Hold down two loose batteries in a vehicle, in such a way that a dealer can change them with one spanner.

- They stand side by side, 2 mm apart, each 168 wide, 260 long and 175 high, 19 kg.
- Their tray has a rim along each outer side, 3 mm from the battery and 38 high inside.
- Two upright M6 tie rods stand in line with the gap, 139 mm before and behind the batteries' middle.
- Foam pads, 30 × 60 and 4 thick when squeezed, lie on the batteries across the gap, 90 mm before and behind the middle.
- Bare battery poles begin 26 mm to each side of the gap's line. A cable crosses 13 mm above the batteries.
- The vehicle may be turned over for repair, so both batteries' weight, 373 N, can hang on it.
- 300 a year.

One bar along the gap presses on both batteries at once, and two nuts free them. It is flat bar of S235, 30 × 6, sawn to 294 and drilled 6.6 at 278 apart for the rods.

At 30 wide it reaches 14 mm over each battery, matches the pads, and stays 11 mm from the bare poles. With the vehicle upside down, each pad pushes with 187 N, 49 mm from its rod: 9.1 N m on 180 mm³, or 51 MPa. Each battery's weight then pulls 70 mm outside the bar's edge, with 13 N m. The bar alone can't hold that: the batteries tip by 1 to 2 degrees, until they lean on each other beside the bar and on the tray's rims at their feet, with about 80 N. So the rims must stay. Pad and bar together stand 10 above the batteries, 3 below the cable.

A bent sheet strap would need folding for the same stiffness. Bar needs only saw and drill, and then zinc plating.

CAD program (build123d, mm):

```python
"""Battery strap. It lies along the gap between the batteries and holds both down."""

from build123d import *

T6 = 6
CLEAR = {3: 3.4, 4: 4.5, 5: 5.5, 6: 6.6, 8: 9, 10: 11}  # ISO 273 clearance holes
BATTERY = (168, 260, 175)
BATTERY_PLAY = 1
KERB = (200, 16, 12)
KERBS = BATTERY[1] + 2 * BATTERY_PLAY + KERB[1]
STRAP_W = 30
ON = (Align.CENTER, Align.CENTER, Align.MIN)

with BuildPart() as strap:
    Box(STRAP_W, KERBS + KERB[1], T6, align=ON)
    with GridLocations(0, KERBS, 1, 2):
        Hole(CLEAR[6] / 2)

result = strap.part
```
